People open a steel cabinet's doors with this, one on each, 40,000 a year. It is mounted upright on a flat door of 0.8 mm sheet by two M4 screws from behind, at the standard 128 mm spacing, and no screw may show at the front. The screws are 6 mm long under the head.

Four adult fingers must fit behind it: at least 85 mm of width and 18 mm of depth from the door. It may stand out 30 mm at most. Opening takes less than 15 N, but someone leaning on an open door can put 40 N on it. It gets touched every day, so nothing sharp, and it's painted to match the door.

A bow with threaded feet and soft edges suits pressure die casting at 40,000 a year, so it is A380 aluminium, tumbled and powder coated.

The bow is 140 mm long, 12 mm wide and 25 mm high. The grip is 5 mm thick, which leaves 20 mm for the fingers in the middle and 18 mm over a 92 mm width. At 40 N in mid-span the grip sees at most about 30 MPa, so the thickness serves the feel and the casting more than strength.

The legs slope outward to feet 10 mm long, which puts metal round the screws at 128 mm spacing. Their holes are cored, then drilled and tapped M4 to 6.3 mm. Through the door's sheet a 6 mm screw engages 5.2 mm, 1.3 diameters, and can't bottom. The sides have 1 degree of draft to leave the die, and their edges are rounded to 2 mm for the hand.

The part in FreeCAD (millimetres):

```python
"""Handle."""

import math

import FreeCAD as App
import Part
from FreeCAD import Vector

M4 = 4
HANDLE_L = 140
HANDLE_W = 12
HANDLE_H = 25
HANDLE_T = 5
HANDLE_GRIP, HANDLE_ROOM, HANDLE_FOOT, HANDLE_HEEL, HANDLE_KNEE, HANDLE_EDGE, DRAFT = 100, 94, 10, 5, 20, 2, 1
HANDLE_CENTRES = 128  # standard hole spacing of furniture handles
TAP_DRILL, TAP_DEPTH, DRILL_DEPTH = 3.3, 6.3, 7.4


def pair(size):
    return -size, size


def both_ways(*half):
    """A whole profile from its right half."""
    return [(-u, v) for u, v in reversed(half)] + list(half)


HANDLE_ARCH = both_ways((HANDLE_ROOM / 2, HANDLE_H - HANDLE_T), (HANDLE_L / 2 - HANDLE_FOOT, 0))


def prism(points, direction):
    """A closed outline, extruded."""
    return Part.Face(Part.makePolygon(points + points[:1])).extrude(direction)


def side_prism(profile, reach):
    """A (y, z) profile, extruded along x to both sides."""
    return prism([Vector(-reach, y, z) for y, z in profile], Vector(2 * reach, 0, 0))


def cross_edges(shape, z):
    """The edges along x at height z."""
    return [
        e
        for e in shape.Edges
        if all(abs(v.Z - z) < 1e-4 for v in e.Vertexes)
        and abs(e.Vertexes[0].Y - e.Vertexes[-1].Y) < 1e-4
    ]


def handle_casting():
    """y runs along it, z out from the door."""
    bow = side_prism(
        both_ways((HANDLE_GRIP / 2, HANDLE_H), (HANDLE_L / 2 - 0.2, HANDLE_HEEL), (HANDLE_L / 2, 0)),
        HANDLE_W,
    )
    bow = bow.makeFillet(HANDLE_KNEE, cross_edges(bow, HANDLE_H))
    bow = bow.makeFillet(HANDLE_HEEL, cross_edges(bow, HANDLE_HEEL))

    top = HANDLE_W / 2 - HANDLE_H * math.tan(math.radians(DRAFT))
    drafted = prism(
        [Vector(x, -HANDLE_L, z) for x, z in both_ways((top, HANDLE_H), (HANDLE_W / 2, 0))],
        Vector(0, 2 * HANDLE_L, 0),
    )
    casting = bow.common(drafted).cut(handle_arch(HANDLE_W)).removeSplitter()

    # the outlines of both sides, except at the door
    outlines = [
        e
        for e in casting.Edges
        if e.Vertexes[0].X * e.Vertexes[-1].X > 0 and e.CenterOfMass.z > 0.01
    ]
    return casting.makeFillet(HANDLE_EDGE, outlines)


def handle_arch(reach):
    """The room for the fingers."""
    arch = side_prism(HANDLE_ARCH, reach)
    return arch.makeFillet(HANDLE_KNEE - HANDLE_T, cross_edges(arch, HANDLE_H - HANDLE_T))


result = handle_casting()
for y in pair(HANDLE_CENTRES / 2):
    drill = Part.makeCylinder(TAP_DRILL / 2, DRILL_DEPTH, Vector(0, y, 0))
    thread = Part.makeCylinder(M4 / 2, TAP_DEPTH, Vector(0, y, 0))
    result = result.cut(drill.fuse(thread))

Part.show(result)
```
